We need the rear half of a toy robot's hollow white helmet, 200,000 a year. The head does not turn.

Datum: the neck's axis in the joint plane, at the underside of the body's collar.

- Collar: 1.8 mm thick, split in the same plane, with a hexagonal hole of 10.1 mm corner radius. Two corners lie in the joint plane. Below it, 5 mm is free.
- Three 1 mm leads pass down the neck.
- Front half, outline half widths: 25 mm at 8 up, 31 at 34, 21 at 57; crown at 64. Ear discs 19.6 across, centred 23.3 up, faces 35 out.
- Its two bosses, 5.4 across with 2.1 pilot holes, stand on the centre line 13.2 and 49.7 up, tips 5 mm forward of the joint.
- Its tongue, 0.55 thick and 1 high, runs 1 mm below the skin from 35 to 57 up.
- Loads on the whole head: 90 N upward, 30 N sideways at the crown.

The 30 N push at the crown makes 30 × 64 = 1.9 N m at the collar, so the neck decides the design. I mould the half shell in white ABS with a 1.8 mm wall, drawn straight back from the joint.

Half of a hexagonal neck fills the collar's hole and stops the head turning. Below it a half flange, 24 mm across and about 2.5 mm thick at its edge, is trapped under the collar and takes the 90 N. A 12 mm bore passes the leads and leaves at least 2.6 mm of neck round it.

Two tubes reach forward over the front half's bosses by 1.2 mm, which locates the halves. Screws go in from behind, where they are least seen. Their heads sink into 5.8 mm wells and clamp on a 1.8 mm floor. The tubes' roots have a 0.45 mm radius against cracking.

A rebate 1.2 mm deep takes the tongue and keeps the seam in line.

CAD program (build123d, mm):

```python
"""Helmet back. z counts up from the floor under the robot, so the brief's datum lies at z = 210.3; +y points to the rear."""

import math
from bisect import bisect
from functools import cache
from itertools import accumulate
from build123d import *

FRONT, BACK = -1, 1  # the way along y in which a half shell bulges from its parting
BOTH = (-1, 1)
SEAM = (0.6, 0, 0.8)  # a round feature along y begins clear of the middle plane
S = "smooth"  # marks a point of an outline that is no corner
WALL = 1.8  # body and helmet
SKIN_DRAFT = math.tan(math.radians(2))
DRAFT = math.tan(math.radians(1))
ASIDE = 0.06  # panels are shifted this far along x, so that their corners stand off the middle plane
RIB_DRAFT = math.tan(math.radians(0.6))
BLEND, ROOT_BLEND = 0.5, 0.25  # radii as a share of the wall: in its inside corners, and at the roots of ribs and bosses
LIP = (1.0, 1.55, 1.0)  # tongue on a front half: from and to below the skin, height
REBATE = (0.92, 1.2)  # its seat in the back half: below the skin, depth
BOOTS = ((0, 58, 53, 36, 2.7, 25, 6.5), (10, 58, 53.4, 36, 2.7, 25, 6.5), (18, 57.1, 52.2, 35.4, 2.7, 24.5, 6),
         (25, 55, 49, 34, 2.7, 24, 5.5), (31, 52.4, 44, 31.8, 2.6, 23, 5), (36, 49, 37.6, 29.2, 2.6, 22.5, 4.5),
         (40, 45.4, 31.2, 26.2, 2.5, 22, 4), (45, 40, 22, 20, 2.5, 21, 3.5))
LEGS = ((31, 47.6, 30.8, 27.4, 2.5, 22, 4), (39, 47.3, 30.4, 27, 2.5, 22, 4), (46, 46.2, 29.5, 26.2, 2.5, 21.5, 4),
        (55, 43.8, 28.2, 25.2, 2.5, 21, 3.8), (64, 41.4, 27.4, 24.6, 2.5, 20.5, 3.6), (76, 40.8, 27.4, 24.5, 2.5, 20, 3.5),
        (90, 40.4, 27.6, 24.5, 2.5, 19.5, 3), (101, 39.5, 27.6, 24.5, 2.45, 17, 1.2), (113, 38.4, 27.4, 24.5, 2.4, 11, 0),
        (123, 37, 27.2, 24.5, 2.35, 6, 0), (127.5, 33, 27, 24.5, 2.3, 3, 0), (132, 31.5, 26.8, 24.5, 2.3, 2, 0),
        (143, 30.6, 26.2, 24, 2.3, 2, 0))
CHEST = ((133, 28, 23.4, 21.6, 2.3), (138.5, 31.6, 27.4, 25, 2.3), (142, 33.9, 29.6, 26.4, 2.3), (148, 38.8, 32.6, 28, 2.3),
         (154, 43.5, 34.6, 29, 2.3), (160, 46.8, 35.6, 29.6, 2.3), (169, 48.8, 35.8, 30, 2.35), (180, 47.6, 34.8, 29.6, 2.4),
         (191, 44.6, 31.8, 27.8, 2.4), (200, 40.6, 25.6, 24.2, 2.35), (205, 36.6, 21, 20.6, 2.3), (208.2, 30.4, 17.4, 17.4, 2.2),
         (211, 19, 12.5, 12.5, 2.1))
FULLER_BEHIND = {BOOTS: 0.9, LEGS: 0.5, CHEST: 0.3}  # heels, calves and back are squarer than the front
HELMET = ((210, 18.6, 22.4, 17.5, 2.1), (213.5, 21, 24, 20.6, 2.1), (218.7, 25, 25.6, 25, 2.15), (224.5, 28.6, 26.6, 28, 2.2),
          (233, 30.5, 27.2, 30, 2.2), (244.5, 31.2, 27, 30.6, 2.2), (250.5, 30.6, 26.6, 30, 2.15), (256, 29, 25.2, 28.4, 2.1),
          (261.7, 26.4, 22.8, 25.6, 2.05), (267.3, 21.2, 18.2, 20.6, 2), (270.3, 16.2, 14, 15.8, 2), (273, 9, 7.8, 8.8, 2),
          (274, 3, 2.6, 2.9, 2))
CHIN_Z = 212.5  # the helmet's underside at the neck
FRAME = (((0, 250.6, S), (10, 250.4, S), (19, 249.2, S), (25.2, 245.4, S), (27.2, 236.3, S), (26, 225.4, S), (21.4, 218.6, S),
          (12, 215.3, S), (0, 214.9, S)), 1.4, 1.3)
BROW = (((0, 262, S), (15, 259.8, S), (23.6, 256, S), (27.6, 252.6), (26.6, 250.2), (22.6, 253, S), (13, 256.9, S), (0, 258.6, S)),
        1.3, 0.8)
EAR_PLATE = (((22, 241.2), (40, 243), (40, 222), (22, 223.8)), 0.7, 11.5)  # outline, height, half its depth
JAW = (((0, 217), (24, 221.5), (34, 221.5), (34, 217.6), (21, 215.6, S), (0, 214)), 0.6, 0.4)
FOREHEAD = (((0, 259.8), (11.9, 258.4), (10, 249), (0, 249)), 0.5, 0.5)
CREST = (((0, 257.6, S), (2.4, 256.6, S), (4.2, 253.8, S), (5.3, 250.2), (4.2, 242.5), (0, 242.5)), 3, 0.9)
CHIN = (((0, 222), (7, 222), (6.8, 211), (0, 211)), 2.8, 0.6)
CHIN_RIBS, CHIN_RIB = (214.6, 216.4, 218.2), (5.4, 0.5, 0.3)  # z of each; half length, half width, height
EAR = dict(at=(35.1, 233.6), lean=0, r=9.8, cap_r=6.3, cap=1.9, root=9, neck=(8.4, 2.6))
BIG = dict(d=2.6, pilot=2.1, clear=2.9, boss=5.4, well=5.8, floor=1.8)
TUBE_WALL, SOCKET = 1.2, 1.2  # a back half's boss, and how far it reaches over the front half's
HELMET_SCREWS, HELMET_JOINT = ((0, 260), (0, 223.5)), -5
HELMET_LIPS = ((245.5, 267),)
NECK_R = 10
NECK_BORE = 12
NECK_FLANGE = (24, 207.3, 210.1)  # diameter, z from and to


@cache
def even(form):
    """A form's rows at even steps, on curves that never overshoot them."""
    rows = [(*r, 0, 0)[:7] for r in form]
    steps = [math.hypot(b[0] - a[0], max(abs(v - u) for u, v in zip(a[1:4], b[1:4]))) for a, b in zip(rows, rows[1:])]
    rates = [[(v - u) / h for u, v in zip(a, b)] for a, b, h in zip(rows, rows[1:], steps)]
    slopes = [rates[0], *([2 * p * q / (p + q) if p * q > 0 else 0 for p, q in zip(a, b)] for a, b in zip(rates, rates[1:])), rates[-1]]
    run, count, out = [0, *accumulate(steps)], max(round(sum(steps) / 5), 8), []
    for i in range(count + 1):
        k = min(bisect(run, s := run[-1] * i / count), len(steps)) - 1
        t, h = (s - run[k]) / steps[k], steps[k]
        out.append([(1 + 2 * t) * (1 - t) ** 2 * a + t * (1 - t) ** 2 * h * p + t * t * (3 - 2 * t) * b + t * t * (t - 1) * h * q
                    for a, b, p, q in zip(rows[k], rows[k + 1], slopes[k], slopes[k + 1])])
    return out


@cache
def levels(form, side, off):
    """One half's sections, off outside the skin: z, half width, depth, fullness, crown, crease, draft."""
    rows, deep, out = even(form), 2 if side == FRONT else 3, []
    for k, r in enumerate(rows):
        a, b = rows[max(k - 1, 0)], rows[min(k + 1, len(rows) - 1)]
        sw, sd = ((b[i] - a[i]) / (b[0] - a[0]) for i in (1, deep))
        shift = -off * (sw + sd) / math.hypot(2, sw + sd)
        grown = [size + off * math.hypot(1, s) + s * shift for size, s in ((r[1], sw), (r[deep], sd))]
        out.append((r[0] + shift, *grown, r[4] + FULLER_BEHIND.get(form, 0) * (side == BACK), *r[5:],
                    SKIN_DRAFT * min(math.hypot(1, sw), 3)))
    return out


def depth(form, side, off, x, z):
    """How far the skin, grown by off, stands from the parting at x and z."""
    rows = levels(form, side, off)
    k = min(max(bisect([r[0] for r in rows], z), 1), len(rows) - 1)
    t = min(max((z - rows[k - 1][0]) / (rows[k][0] - rows[k - 1][0]), 0), 1)
    _, w, d, n, crown, crease, _ = (a + (b - a) * t for a, b in zip(rows[k - 1], rows[k]))
    if abs(x) < crown:
        return d - crease * (1 - abs(x) / crown) ** 2.4
    return d * max(1 - ((abs(x) - crown) / (w - crown)) ** n, 0) ** (1 / n)


def quarter(level, side, past=2, count=12):
    """Evenly spaced points of a section, from just past the parting round to the middle."""
    z, w, d, n, crown, crease, lean = level
    fine = [Vector(w + lean * past, -side * past, z)]
    for k in range(121):
        c, s = (abs(f(k * math.pi / 240)) ** (2 / n) for f in (math.cos, math.sin))
        fine.append(Vector(crown + (w - crown - lean * d * s) * c, side * d * s, z))
    fine += [Vector(crown * (1 - k / 20), side * (d - crease * (k / 20) ** 2.4), z) for k in range(1, 21) if crown]
    run = [0, *accumulate((b - a).length for a, b in zip(fine, fine[1:]))]
    spots = [(bisect(run, s := run[-1] * k / count) - 1, s) for k in range(count)]
    return [*(fine[i] + (fine[i + 1] - fine[i]) * ((s - run[i]) / (run[i + 1] - run[i])) for i, s in spots), Vector(0, fine[-1].Y, z)]


def curve(points, closed=False):
    return Edge.make_spline(points, periodic=closed, parameters=list(range(len(points) + closed)))


def section(level, side):
    left = quarter(level, side)
    right = [Vector(-p.X, p.Y, p.Z) for p in left[::-1]]
    return Wire([*([curve(left), curve(right)] if level[4] else [curve(left + right[1:])]), Edge.make_line(right[-1], left[0])])


@cache
def skin(form, side, off=0):
    """The lofted half of a form, grown by off; it reaches a little past the parting."""
    return Solid.make_loft([section(level, side) for level in levels(form, side, off)])


def beyond(side, y=0):
    """All that lies on the other side of the plane at y."""
    return Solid.make_box(700, 100, 700, Plane((-350, y - (100 if side == BACK else 0), -350)))


def whole(half):
    """An outline from its half, which begins and ends at x = 0."""
    ends = [[] if len(p) == 2 and len(q) == 2 and p[1] == q[1] else [p] for p, q in ((half[0], half[1]), (half[-1], half[-2]))]
    return (*ends[0], *half[1:-1], *ends[1], *((-x, *rest) for x, *rest in half[-2:0:-1]))


@cache
def strokes(outline, step=None):
    """An outline from corner to corner, as points with the way in which each moves when it grows."""
    flat = [Vector(p[0], 0, p[1]) for p in outline]
    hand = math.copysign(1, sum(a.X * b.Z - a.Z * b.X for a, b in zip(flat, flat[1:] + flat[:1])))
    corners = [k for k, p in enumerate(outline) if len(p) == 2]
    spans = [(flat * 2)[a:b + 1] for a, b in zip(corners, corners[1:] + [corners[0] + len(flat)])] if corners else [flat + flat[:1]]
    out = []
    for span in spans:
        edge = Edge.make_spline(span, tangents=None if corners else [(span[1] - span[-2]).normalized()] * 2, scale=False)
        count = 1 if len(span) == 2 and not step else max(round(edge.length / (step or 1.8)), 2)
        out.append([[edge @ (k / count), (edge % (k / count)).cross(Vector(0, -hand, 0))] for k in range(count + bool(corners))])
    if not corners:
        return out
    mitres = [((a := before[-1][1]) + (b := after[0][1])) / (1 + a.dot(b)) for before, after in zip(out[-1:] + out, out)]
    along = lambda way: way.cross(Vector(0, 1, 0))
    slides = [(start.dot(along(run[0][1])), end.dot(along(run[-1][1]))) for run, start, end in zip(out, mitres, mitres[1:] + mitres[:1])]
    return [[(p, way + along(way) * (first + (last - first) * k / (len(run) - 1))) for k, (p, way) in enumerate(run)]
            for run, (first, last) in zip(out, slides)]


def traced(outline, place, step=None):
    """The wire of an outline, each point put by place(point, outward)."""
    runs = [[place(*p) for p in stroke] for stroke in strokes(outline, step)]
    return Wire([Edge.make_line(*run) if len(run) == 2 else curve(run, len(runs) == 1) for run in runs])


def prism(outline, y0, y1, grow=0, draft=DRAFT):
    """An outline in x and z, grown, drawn from y0 to y1 and narrowing on the way."""
    ends = (y0, grow), (y1, grow - draft * abs(y1 - y0))
    return Solid.make_loft([traced(tuple(outline), lambda p, out: p + out * g + Vector(0, y, 0)) for y, g in ends], ruled=True)


def panel(form, side, outline, height, bevel, sunk=0.5):
    """A panel that stands proud of a form's skin, with bevelled edges."""
    spread = bevel * (0.5 + sunk / height)

    def at(off, grow, least):
        return lambda p, out: (q := p + out * grow) + Vector(0, side * max(depth(form, side, off, q.X, q.Z), least), 0)

    foot, top = at(-sunk, spread, 2.5), at(height + sunk, -spread, 5)
    far = max(abs(top(*p).Y) for stroke in strokes(outline, 3) for p in stroke) + 2

    def drawn(place, y):
        return lambda p, out: Vector((q := place(p, out)).X, y, q.Z) + out * (DRAFT * side * (q.Y - y))

    cutter = Solid.make_loft([traced(outline, place, 3) for place in (drawn(foot, -side), foot, top, drawn(top, side * far))], ruled=True)
    return skin(form, side, height) & (Pos(ASIDE, 0, 0) * cutter)


def raised(form, side, half, height, bevel):
    return panel(form, side, whole(half), height, bevel)


def rounded(points, plane=Plane.XY):
    """A polygon; a third number rounds that corner."""
    with BuildSketch() as sketch:
        Polygon(*[p[:2] for p in points], align=None)
        for x, y, radius in (p for p in points if len(p) == 3):
            fillet(sketch.vertices().sort_by_distance((x, y, 0))[0], radius)
    return plane * sketch.sketch.face()


def turned(profile, plane=Plane.XY):
    """A profile of radius and height, turned about the plane's normal."""
    return plane * Solid.revolve(rounded(profile, Plane.XZ), 360, Axis.Z)


def post(x, z, y0, y1, d, draft=RIB_DRAFT):
    """A boss or core pin along y, d across at y0 and wider toward y1."""
    plane = Plane((x, y0, z), SEAM, (0, y1 - y0, 0))
    return Solid.make_cone(d / 2, d / 2 + draft * abs(y1 - y0), abs(y1 - y0), plane) if draft else Solid.make_cylinder(d / 2, abs(y1 - y0),
                                                                                                                       plane)


def pillar(x, y, z0, z1, d, draft=RIB_DRAFT):
    """The same along z."""
    plane = Plane((x, y, z0), (0.6, 0.8, 0), (0, 0, z1 - z0))
    return Solid.make_cone(d / 2, d / 2 + draft * abs(z1 - z0), abs(z1 - z0), plane) if draft else Solid.make_cylinder(d / 2, abs(z1 - z0),
                                                                                                                       plane)


def oblong(x0, x1, z0, z1):
    x0, x1 = sorted((x0, x1))
    return (x0, z0), (x1, z0), (x1, z1), (x0, z1)


def corners(solid, where, inside=True):
    """A solid's sharp inside corners, or its outside ones; where picks them by their middle."""
    beside, found = {}, []
    for face in solid.faces():
        for edge in face.edges():
            beside.setdefault(edge, []).append(face)
    for edge, faces in beside.items():
        if len(faces) == 2 and where(at := edge @ 0.5):
            turn = faces[0].normal_at(at) - faces[1].normal_at(at)
            if turn.length > 0.4 and solid.is_inside(at + turn * 0.03) == inside:
                found.append(edge)
    return found


def boss_roots(solid, side, places):
    """The corners in which the screw bosses at x and z stand on a half shell's wall."""
    near = BIG["well"] / 2 + TUBE_WALL + 1
    return corners(solid, lambda at: at.Y * side > 12 and any(math.dist(place, (at.X, at.Z)) < near for place in places))


def blended(core, radius, side, where=lambda at: True):
    """A core with its edges on one side of the parting rounded, so that the wall round it has no notch."""
    solid = core.solid()
    edges = corners(solid, lambda at: at.Y * side > 0 and where(at), inside=False)
    return solid.fillet(radius, edges) if edges else solid


def side_disc(hand, side, off, at, lean, r, cap_r, cap, root, neck=None):
    """A stepped disc on a flank; with off below 0, its hollow."""
    way = Vector(hand * math.cos(math.radians(lean)), 0, math.sin(math.radians(lean)))
    plane = Plane((hand * at[0], 0, at[1]), (0, -side, 0), way)
    stem = neck[0] if neck else r
    if off:
        return turned(((0, -root + off), (stem + off, -root + off), (stem + off, off - 0.3, -off * BLEND), (0, off + 0.3)), plane)
    waist = ((stem, -neck[1] - 0.1), (r, -neck[1])) if neck else ()
    return turned(((0, -root), (stem, -root), *waist, (r, -0.25, 0.8), (cap_r, 0), (cap_r - 0.2, cap * 0.7, cap * 0.45), (0, cap)), plane)


def tube(x, z, joint, far, screw):
    """The back half's boss: it reaches over the tip of the front half's."""
    return post(x, z, joint - SOCKET, far, screw["well"] + 2 * TUBE_WALL, DRAFT)


def well(x, z, joint, far, screw):
    """What is cored out of that boss: the socket, the screw's hole and the well for its head."""
    socket, floor = screw["boss"] / 2 + 0.1, screw["floor"]
    profile = ((0, -SOCKET - 0.3), (socket + 0.3, -SOCKET - 0.3), (socket, -SOCKET + 0.3), (socket, 0), (screw["clear"] / 2, 0),
               (screw["clear"] / 2, floor), (screw["well"] / 2, floor), (screw["well"] / 2 + DRAFT * (far - joint), far - joint),
               (0, far - joint))
    return turned(profile, Plane((x, joint, z), SEAM, (0, 1, 0)))


def lip(form, side, hand, z0, z1):
    """A stretch of the tongue on a front half's rim, or of the rebate that takes it."""
    def edge(off, more):
        rows = levels(form, side, -off)
        zs = [z0 - more + (z1 - z0 + 2 * more) * k / 5 for k in range(6)]
        spans = [(rows[(k := bisect([r[0] for r in rows], z)) - 1], rows[k]) for z in zs]
        return [(hand * (a[1] + (b[1] - a[1]) * (z - a[0]) / (b[0] - a[0])), z, *((S,) if zs[0] < z < zs[-1] else ()))
                for z, (a, b) in zip(zs, spans)]

    if side == FRONT:
        return prism(edge(LIP[0], 0) + edge(LIP[1], 0)[::-1], -0.3, LIP[2], draft=0)
    return prism(edge(REBATE[0], 0.6) + edge(WALL + 0.8, 0.6)[::-1], -0.3, REBATE[1], draft=0)


def key_section(radius, roll, plane, length):
    """A polygon prism whose corners lie on the partings of both the plug and its socket."""
    angles = sorted({a % 360 for k in (0, 180) for a in (k, k + roll, k - roll, *((k + 90,) if roll < 30 else ()))})
    return plane * Solid.extrude(rounded([(radius * math.sin(math.radians(a)), radius * math.cos(math.radians(a))) for a in angles]),
                                 (0, 0, length))


@cache
def helmet_form(side, off=0):
    under = turned(((0, CHIN_Z - 0.4 - off), (40, CHIN_Z + 1 - off), (40, 200), (0, 200)), Plane((0, 0, 0), (0, -side, 0), (0, 0, 1)))
    return [skin(HELMET, side, off) - under, *(side_disc(hand, side, off, **EAR) for hand in BOTH)], under


def helmet_skin(side):
    parts, under = helmet_form(side)
    with BuildPart() as half:
        add(parts)
        outline, height, deep = EAR_PLATE
        add([prism([(hand * x, z) for x, z in outline], -side * 0.4, side * deep) & skin(HELMET, side, height) for hand in BOTH])
        for sizes in (JAW, BROW, FRAME, FOREHEAD, CREST, CHIN) if side == FRONT else (JAW,):
            add(raised(HELMET, side, *sizes))
        if side == FRONT:
            reach, wide, high = CHIN_RIB
            add([panel(HELMET, side, oblong(-reach, reach, z - wide, z + wide), CHIN[1] + high, 0.05) for z in CHIN_RIBS])
        add([beyond(side), under], mode=Mode.SUBTRACT)
    return half.part


def neck_key(play, z0, z1):
    return key_section(NECK_R + play, 60, Plane((0, 0, z0), (0, 1, 0), (0, 0, 1)), z1 - z0)


@cache
def helmet_shell(side):
    flange_d, z0, z1 = NECK_FLANGE
    with BuildPart() as half:
        add(helmet_skin(side))
        add((neck_key(0, z1 - 0.5, CHIN_Z + 0.8) + turned(((0, z0), (flange_d / 2, z0 + 0.25), (flange_d / 2, z1 - 0.1), (0, z1 + 0.15)),
                                                          Plane((0, 0, 0), (0, -side, 0), (0, 0, 1)))) - beyond(side))
        skull, *ears = helmet_form(side, -WALL)[0]
        for room in (blended(skull, BLEND * WALL, side, lambda at: at.Z < CHIN_Z + 2 * WALL), *ears):
            add(room, mode=Mode.SUBTRACT)
        add(pillar(0, 0, z0 - 1, CHIN_Z + 4, NECK_BORE, 0), mode=Mode.SUBTRACT)
        add([lip(HELMET, side, hand, *span) for span in HELMET_LIPS for hand in BOTH], mode=Mode.ADD if side == FRONT else Mode.SUBTRACT)
    return half.part


def ended(solid, form, panel_height=0):
    """A back half's tube, ended inside the wall."""
    return solid - (beyond(FRONT, 1) - skin(form, BACK, max(panel_height - WALL / 2, -0.6)))


with BuildPart() as back:
    add(helmet_shell(BACK))
    add([ended(tube(x, z, HELMET_JOINT, 36, BIG), HELMET) for x, z in HELMET_SCREWS])
    fillet(boss_roots(back.solid(), BACK, HELMET_SCREWS), ROOT_BLEND * WALL)
    add([well(x, z, HELMET_JOINT, 36, BIG) for x, z in HELMET_SCREWS], mode=Mode.SUBTRACT)

result = back.part
```
